- Front bar of a robot's loading tool; joins a gripper and a suction head to the tool's frame.
- Datum: tool axis at the frame's rear face; x toward the work, y across, z away from the robot.
- Frame end face at x 91, z 0 to 24, with M5 threads at y −47 and −25, z 6.
- Gripper: 88 long, 20 wide, centred at y −36, z 5, foot at x 97. Two 4 mm hoses leave its end at y 8, at x 103, z −1.5 and 11.5, and run on in +y. Its M4 screws are at y −74 and 2.
- Suction head, about 0.2 kg: stands on a plane at z 24, M4 screws at x 96.5, y 23.5 and 43.5.
- A vacuum unit's end, y −86 to −67 and z −15 to 12, bears on the bar from behind.
- Gripper and work weigh 0.7 kg, centred up to 57 mm ahead of the frame, at up to 4 g.
- Keep x below 105. 800 a year.

The bar is milled from plate, 11 mm thick between x 91 and 102. A pocket 5 mm deep and 20.1 wide takes the gripper, so its flanks set its height and keep it level. Along y the pocket is longer than the gripper and open at y 14, for the hoses; there the two M4 screws place it, within the play of their holes, and hold it by friction.

The frame screws lie under the gripper, so they have button heads (ISO 7380, 2.75 mm high), sunk a further 3 mm, which leaves 3 mm of metal beneath them. That thin web, and gripper threads only 6 mm deep, are why I choose 7075-T6. 6061 would carry the steady load; the stronger alloy is margin for knocks. The work pulls with 0.7 × 4 × 9.81 = 27 N at 57 mm, or 1.6 N m. Over the 6 mm from screws to edge that is about 130 N a screw.

The main plate is 100 × 38 mm and reaches to y −86 and down to z −14, to back the vacuum unit. An arm 8 mm high runs out to y 50, with its top at z 24, for the suction head.

The part in CadQuery (millimetres):

```python
"""Cross bar."""

import cadquery as cq

CLEAR = {2.5: 2.9, 3: 3.4, 4: 4.5, 5: 5.5, 6: 6.6, 8: 9}

FRAME_T = 12
FRAME_END = 91
DECK_TOP = 24
GRIPPER_AT = (-36, 5)
GRIPPER_L = 88
GRIPPER_W = 20
GRIPPER_Y, GRIPPER_Z = GRIPPER_AT
BAR_SCREWS = [(GRIPPER_Y + a, FRAME_T / 2) for a in (11, -11)]
GRIPPER_SCREWS = [(GRIPPER_Y + a, GRIPPER_Z) for a in (38, -38)]
BAR_NEAR, BAR_HEEL, BAR_END, BAR_BACK, BAR_ARM_T, BAR_FRONT, GRIPPER_X = -86, 14, 50, -14, 8, 102, 97
HEAD_AT, CUP_SCREWS = (82.5, 13.5), [(14, 10), (14, 30)]  # the suction head on the bar, and its screws from there

ARM_BOTTOM = DECK_TOP - BAR_ARM_T
seat_plane = cq.Workplane("YZ", origin=(GRIPPER_X, 0, 0))

# the bar, milled from plate
bar = (
    cq.Workplane("YZ", origin=(FRAME_END, 0, 0))
    .polyline([
        (BAR_NEAR, BAR_BACK), (BAR_HEEL, BAR_BACK), (BAR_HEEL, ARM_BOTTOM),
        (BAR_END, ARM_BOTTOM), (BAR_END, DECK_TOP), (BAR_NEAR, DECK_TOP),
    ])
    .close()
    .extrude(BAR_FRONT - FRAME_END)
    .edges("|X and (<Y or >Y or <Z)")
    .fillet(0.5)
)
bar = (
    bar.edges("|X")
    .edges(cq.selectors.NearestToPointSelector(((FRAME_END + BAR_FRONT) / 2, BAR_HEEL, ARM_BOTTOM)))
    .fillet(4.2)
)

# gripper seat
seat = (
    seat_plane.center(GRIPPER_Y + 6.9, GRIPPER_Z)
    .rect(GRIPPER_L + 18.2, GRIPPER_W + 0.1)
    .extrude(BAR_FRONT - GRIPPER_X)
    .edges("|X")
    .fillet(2.2)
)

# notch
notch = (
    cq.Workplane("YZ", origin=(GRIPPER_X, 0, 0))
    .center(BAR_NEAR + 2, GRIPPER_Z)
    .rect(20, 13)
    .extrude(BAR_FRONT - GRIPPER_X)
)
bar = bar.cut(seat).cut(notch)

# frame screws and their heads
bar = (
    bar.copyWorkplane(cq.Workplane("YZ", origin=(GRIPPER_X, 0, 0)))
    .pushPoints(BAR_SCREWS)
    .cboreHole(CLEAR[5], 10, 3)
)

# gripper screws
bar = (
    bar.copyWorkplane(cq.Workplane("YZ", origin=(GRIPPER_X, 0, 0)))
    .pushPoints(GRIPPER_SCREWS)
    .hole(4)
)

# holder screws
bar = (
    bar.copyWorkplane(cq.Workplane("XY", origin=(0, 0, DECK_TOP)))
    .pushPoints([(HEAD_AT[0] + a, HEAD_AT[1] + b) for a, b in CUP_SCREWS])
    .hole(4)
)

result = bar
```
